On each side of a powered walking frame, a rigid hip block must be joined to a fabric belt 3 mm thick. The joining part lies between them. Heights are from the line of the block's screws.

- The block has a flat inner face, 50 mm from front to back, which ends 15 mm above the screw line.
- Two M6x40 screws come through 33 mm of block, 11 mm either side of the middle.
- Inside the belt is a 6 mm nut plate with four M5 threads, 12 mm either side of the middle at heights 31 and 59 mm. Its M5x16 screws enter from outside and must not stick through toward the wearer.
- The hip drive can put 54 N m into the part, turning it in its own plane.

Ten a year are needed.

Two screw groups, one above the other, call for an upright plate: 44 × 88 mm and 8 mm thick, milled from 6061-T6.

The lower pair of holes is tapped M6. With 33 mm of the screw in the block, 7 mm is left for the plate, so the tip stays 1 mm short of the belt. The upper four holes are clear for M5, and the heads bear on the plain outer face. Under each head lie 8 mm of plate, 3 mm of belt and 6 mm of nut plate, so the tip of a 16 mm screw starts 1 mm inside the nut plate, and 5 mm of thread holds. Tightening squeezes the fabric, and a screw of this length may be 0.35 mm over, which leaves 0.65 mm for the squeeze. The screws go in with thread locker, and tightening stops before a tip comes flush. Spot faces 1 mm deep would use up the whole 1 mm: the tips would stick out toward the wearer by what the belt gives, and up to 0.35 mm more.

Two pockets, 34 × 16 mm and 5.5 mm deep, lighten the face against the belt. The edges do the work when the plate is turned in its own plane: through a pocket the section modulus is still 1,760 mm³, and 54 N m gives 31 MPa.

The model, in CadQuery:

```python
"""Belt plate. X points outward from the face against the belt; Z is the height above the hip joint's axis, so the line of the block's screws is at Z = 107."""

import cadquery as cq

CLEAR = {2.5: 2.9, 3: 3.4, 4: 4.5, 5: 5.5, 6: 6.6}
CORNER_R = 4.2
BLOCK_BOLT_Y = 11
BLOCK_BOLT_Z = 107
BELT_PLATE_T, BELT_PLATE_W, BELT_PLATE_Z = 8, 44, (92, 180)
BELT_SCREWS = [(y, z) for z in (138, 166) for y in (-12, 12)]
BELT_POCKETS = [(0, 123), (0, 152)]  # they lighten the plate, against the belt

BLOCK_BOLTS = [(-BLOCK_BOLT_Y, BLOCK_BOLT_Z), (BLOCK_BOLT_Y, BLOCK_BOLT_Z)]

pockets = (
    cq.Workplane("YZ")
    .pushPoints(BELT_POCKETS)
    .rect(BELT_PLATE_W - 10, 16)
    .extrude(5.5)
    .edges("|X")
    .fillet(CORNER_R)
)

plate = (
    cq.Workplane("YZ")
    .center(0, sum(BELT_PLATE_Z) / 2)
    .rect(BELT_PLATE_W, BELT_PLATE_Z[1] - BELT_PLATE_Z[0])
    .extrude(BELT_PLATE_T)
    .edges("|X")
    .fillet(CORNER_R)
    .cut(pockets)
    .faces(">X")
    .workplane(origin=(0, 0, 0))
    .pushPoints(BLOCK_BOLTS)
    .hole(6)
    .faces(">X")
    .workplane(origin=(0, 0, 0))
    .pushPoints(BELT_SCREWS)
    .hole(CLEAR[5])  # no spot faces, which would let the screws' tips out toward the wearer
)

result = plate
```
